Across the open front of a toy excavator's cab goes a low guard. The driver's levers and pedals behind it should stay in view.

Datum is the deck's top face, on the cab's middle plane, at the line of two sockets. These are six-sided, 2.42 mm across flats and 4.6 mm deep, 9 mm to either side of the middle, with flats facing fore and aft. The cab's side panels stand 14.2 mm to either side. The cab's floor ends 1.5 mm behind the line of the sockets, and the deck's front edge lies 3.2 mm ahead of it. Height is free up to 20 mm.

It is pressed in by hand, without glue, and must put up with a child's fingers. Make 60,000 a year.

This is a plain frame, so I mould it lying flat in ABS, with the parting in its middle plane. It then needs no slides, and the pegs lie in the parting.

It is 28 mm wide, which leaves 0.2 mm to each side panel, and 16 mm high. At 2.4 mm thick it stands 0.3 mm clear of the cab's floor.

One large opening keeps the controls in view. It leaves 3 mm of bar at the foot, 2.2 mm at the top and 1.8 mm at the sides. The opening narrows from 24.4 mm to 18 mm toward the foot. That fills the lower corners, where a pull on the top bar bends the frame most, and puts material over the pegs.

The two pegs are 2.4 mm across and 4 mm long, so they don't reach the end of the sockets. Crush ribs, 2.62 mm over their tips, press on the fore and aft flats.

The model, in build123d:

```python
"""Cab guard."""

import cmath
import functools
import math
from build123d import *

BORE_DRAFT = 0.55  # long pegs and journals taper so that their steel draws
EASE, CRUSH, CRUSH_W = 0.02, 0.2, 0.4  # on the diameter: a socket's flats just clear their peg, and crush ribs reach beyond them; a rib's width at its root
LEAD = 0.3  # chamfer on pegs and at the mouths of holes
PEG_D, PEG_L = 2.4, 4
DECK_TOP = 55.5
CAB_HALF = 15.4
PANEL_T = 2.4
GUARD_TOP = 71.5
GUARD_FEET = (-9, 9)


def point(p):
    return complex(*p[:2])


TOP = Plane.XY
END = Plane.YZ


def path(points, closed=True):
    """Lines through (x, y), with an arc at each (x, y, radius)."""
    spots, edges, corners = [point(p) for p in points], [], []
    for k, (p, here) in enumerate(zip(points, spots)):
        if len(p) < 3:
            corners.append([here])
            continue
        back, on = ((q - here) / abs(q - here) for q in (spots[k - 1], spots[(k + 1) % len(spots)]))
        half, middle = abs(cmath.phase(on / back)) / 2, (back + on) / abs(back + on)
        corners.append([here + back * p[2] / math.tan(half), here + middle * p[2] * (1 / math.sin(half) - 1), here + on * p[2] / math.tan(half)])
    corners = [[Vector(c.real, c.imag) for c in corner] for corner in corners]
    for k, corner in enumerate(corners):
        if len(corner) == 3:
            edges.append(Edge.make_three_point_arc(*corner))
        if closed or k < len(corners) - 1:
            edges.append(Edge.make_line(corner[-1], corners[(k + 1) % len(corners)][0]))
    return Wire(edges)


def sense(points):
    return math.copysign(1, sum(a[0] * b[1] - a[1] * b[0] for a, b in zip(points, [*points[1:], points[0]])))


def outline(points):
    return Face(path(points if sense(points) > 0 else points[::-1]))


def rectangle(x0, x1, y0, y1, r=0):
    return outline([(x, y, r) if r else (x, y) for x, y in ((x0, y0), (x1, y0), (x1, y1), (x0, y1))])


def both_sides(half):
    return [*half, *((-p[0], *p[1:]) for p in half[::-1])]


def block(sketch, plane, start, end, lean=0):
    """The sketch drawn out from start to end above the plane; its walls lean in by so many degrees on the way."""
    solids = []
    for face in [f for s in (sketch if isinstance(sketch, list) else [sketch]) for f in s.faces()]:
        solid = extrude(face, abs(end - start), dir=(0, 0, end - start), mode=Mode.PRIVATE).solid()
        if lean:
            solid = solid.draft([f for f in solid.faces() if abs(f.normal_at().Z) < 0.5], Plane.XY if end > start else -Plane.XY, lean)
        solids.append(plane.offset(start).location * solid)
    return solids


def pad(sketch, plane, start, end, lean=0):
    add(block(sketch, plane, start, end, lean))


def pocket(sketch, plane, start, end, lean=0):
    add(block(sketch, plane, start, end, lean), mode=Mode.SUBTRACT)


def round_body(profile, plane=TOP, places=((0, 0),)):
    """A profile of (radius, height) turned about the plane's normal, at each place."""
    solid = revolve(Plane.XZ * outline(profile), Axis.Z, mode=Mode.PRIVATE).solid()
    return [plane.location * Pos(*at[:2]) * solid for at in places]


def narrowing(length, straight):
    """Beyond its straight seat, a long peg or cored hole has draft."""
    return max(abs(length) - straight, 0) * math.tan(math.radians(BORE_DRAFT))


def pegs(places, plane, d, start, end, straight=PEG_L + 1.5):
    way, less = math.copysign(1, end - start), narrowing(end - start, straight)
    seat = [(d / 2, start + way * straight)] if less and straight else []
    add(round_body([(0, start), (d / 2, start), *seat, (d / 2 - less, end - way * LEAD), (d / 2 - less - LEAD, end), (0, end)], plane, places))


def crush_ribs(at, tip, first=0):
    """A pair of pointed ribs, with their tips so far apart; they point inward if that is negative."""
    rib = outline([(tip / 2, 0), (tip / 2 - CRUSH_W / 2, CRUSH_W / 2), (tip / 2 - CRUSH_W / 2, -CRUSH_W / 2)])
    return [Location((*at[:2], 0), first + turn) * rib for turn in (0, 180)]


def press_pegs(places, plane, d, start, end, straight=PEG_L + 1.5, turn=0):
    """Two ribs are crushed on the flats of the socket: they grip over all the scatter of both moulds, and are too slight to split the boss."""
    pegs(places, plane, d, start, end, straight)
    length = min(abs(end - start) - 2 * LEAD, straight)
    pad([rib for at in places for rib in crush_ribs(at, d + EASE + CRUSH, turn)], plane, start, start + math.copysign(length, end - start))


@functools.cache
def make_cab_guard():
    half, high = CAB_HALF - PANEL_T / 2 - 0.2, GUARD_TOP - DECK_TOP
    with BuildPart() as guard:
        pad(rectangle(-half, half, 0, high, 0.6), END, -1.2, 1.2)
        pocket(outline(both_sides([(half - 5, 3, 1), (half - 1.8, 9, 2), (half - 1.8, high - 2.2, 0.6)])), END, -1.2, 1.2)
        press_pegs([(0, y) for y in GUARD_FEET], TOP, PEG_D, 0, -PEG_L)
    return guard.part


result = make_cab_guard()
```
